Design the shaft of a stepper motor, 50,000 a year. Datum: the motor's mounting face z = 0, +z outwards; mm.

- Output end: 6.35 (+0/-0.012) to z = 21, with a flat 0.55 deep and 15 long; run-out 0.05
- Ball bearings of 8 bore, pressed on, at z = -7.5 to -0.5 and -50 to -43
- Two toothed steel cores of 8.03 bore, at z = -25.5 to -12 and -41.5 to -28; they go on over the bearing seats and must not turn or slide
- Between the cores a ring magnet of 8.2 bore, magnetised along the shaft; its flux must go through the cores
- Loose spacers of 8.2 bore between cores and bearings
- The cover's hole round the shaft is 11
- Loads: 75 N across at z = 20, 15 N along, 1.2 N m

Carbon steel would carry the magnet's flux straight from pole to pole, so the shaft is non-magnetic 303, which also turns freely. It is turned from bar, and the fits are ground.

The bearing seats are 8.007 mm, a light press, and the cores slide over them. Between z = -12 and -41.5 a straight knurl rises to 8.12 mm over its ground crests. It bites 0.045 mm a side into the core bores and still clears the magnet and spacers. Ramps of 0.5 mm lead the cores on.

The step to 6.35 mm lies at z = 1, just past the front bearing, with a 0.4 mm root radius. Bending there is 75 × 19/25.1 = 57 MPa, or about 105 MPa with the notch effect, which 303 stands in rotation.

The rear end stops flush with its bearing and has a centre hole for grinding.

The model, in build123d:

```python
"""Shaft."""

import math
from build123d import *

BELL = 10.5  # length of each end bell
LEAD_IN = 0.3
SPIGOT_H = 1  # centres each bell in the stator bore, size on size
CORE = 13.5  # length of each rotor core
MAGNET_T = 2.5
END_GAP = 0.5  # rotor to front spigot; twice this is left at the rear, and 0.3 with all lengths at their worst
ROTOR_FRONT = -BELL - SPIGOT_H - END_GAP
ROTOR_REAR = ROTOR_FRONT - 2 * CORE - MAGNET_T
SHAFT_D = 6.35  # NEMA 23 quarter-inch shaft
SHAFT_OUT = 21
TIP_CHAMFER = 0.4
FLAT_DEPTH = 0.55
FLAT_LENGTH = 15
SHOULDER_AT = 1  # the step down from the front journal
SHOULDER_R = 0.4
BEARING_BORE = 8
BEARING_W = 7
JOURNAL_D = BEARING_BORE + 0.007  # top of k5, a light press
CORE_BORE = 8.03  # passes over the journals
KNURL_D = CORE_BORE + 0.09  # over the ground crests of the knurled core seat
KNURL_RAMP = 0.5
CENTRE_HOLE = 2.5  # in the rear end
REAR_SPACER = 1.5
SHAFT_END = ROTOR_REAR - REAR_SPACER - BEARING_W


def slope(angle):
    return math.tan(math.radians(angle))


def rounded_path(corners):
    """Lines and arcs through corners (point, radius); the first and last have no radius."""
    edges, here = [], Vector(corners[0][0])
    for (before, _), (corner, radius), (after, _) in zip(corners, corners[1:], corners[2:]):
        corner = Vector(corner)
        back, on = (Vector(before) - corner).normalized(), (Vector(after) - corner).normalized()
        reach = radius / slope(back.get_angle(on) / 2)
        edges.append(Edge.make_line(here, corner + back * reach))
        here = corner + on * reach
        if radius:
            edges.append(Edge.make_tangent_arc(corner + back * reach, -back, here))
    return Wire([*edges, Edge.make_line(here, corners[-1][0])])


def rounded_face(corners):
    """A flat face through corners (x, y, radius)."""
    middle = ((corners[0][0] + corners[-1][0]) / 2, (corners[0][1] + corners[-1][1]) / 2)
    face = Face(rounded_path([(middle, 0), *(((x, y), r) for x, y, r in corners), (middle, 0)])).clean()
    return face if face.normal_at().Z > 0 else -face


def turned(points):
    """The ring that a half section (radius, z, corner radius) sweeps about z."""
    with BuildPart() as ring:
        revolve(Plane.XZ * rounded_face(points), Axis.Z)
    return ring.part


def shaft_profile():
    """Half section (radius, z, corner radius) from the tip to the rear end."""
    tip, journal, knurl = SHAFT_D / 2, JOURNAL_D / 2, KNURL_D / 2
    return [(tip - TIP_CHAMFER, SHAFT_OUT, 0), (tip, SHAFT_OUT - TIP_CHAMFER, 0), (tip, SHOULDER_AT, SHOULDER_R),
            (journal - LEAD_IN, SHOULDER_AT, 0), (journal, SHOULDER_AT - LEAD_IN, 0),
            (journal, ROTOR_FRONT + KNURL_RAMP, 0), (knurl, ROTOR_FRONT, 0), (knurl, ROTOR_REAR, 0), (journal, ROTOR_REAR - KNURL_RAMP, 0),
            (journal, SHAFT_END + LEAD_IN, 0), (journal - LEAD_IN, SHAFT_END, 0)]


# The straight knurl is drawn plain, at its crests
with BuildPart() as shaft:
    add(turned([(0, SHAFT_OUT, 0), *shaft_profile(), (CENTRE_HOLE / 2, SHAFT_END, 0), (0, SHAFT_END + CENTRE_HOLE / 2 / slope(30), 0)]))
    with Locations((0, SHAFT_D / 2 - FLAT_DEPTH, SHAFT_OUT)):
        Box(SHAFT_D, SHAFT_D, FLAT_LENGTH, align=(Align.CENTER, Align.MIN, Align.MAX), mode=Mode.SUBTRACT)

result = shaft.part
```
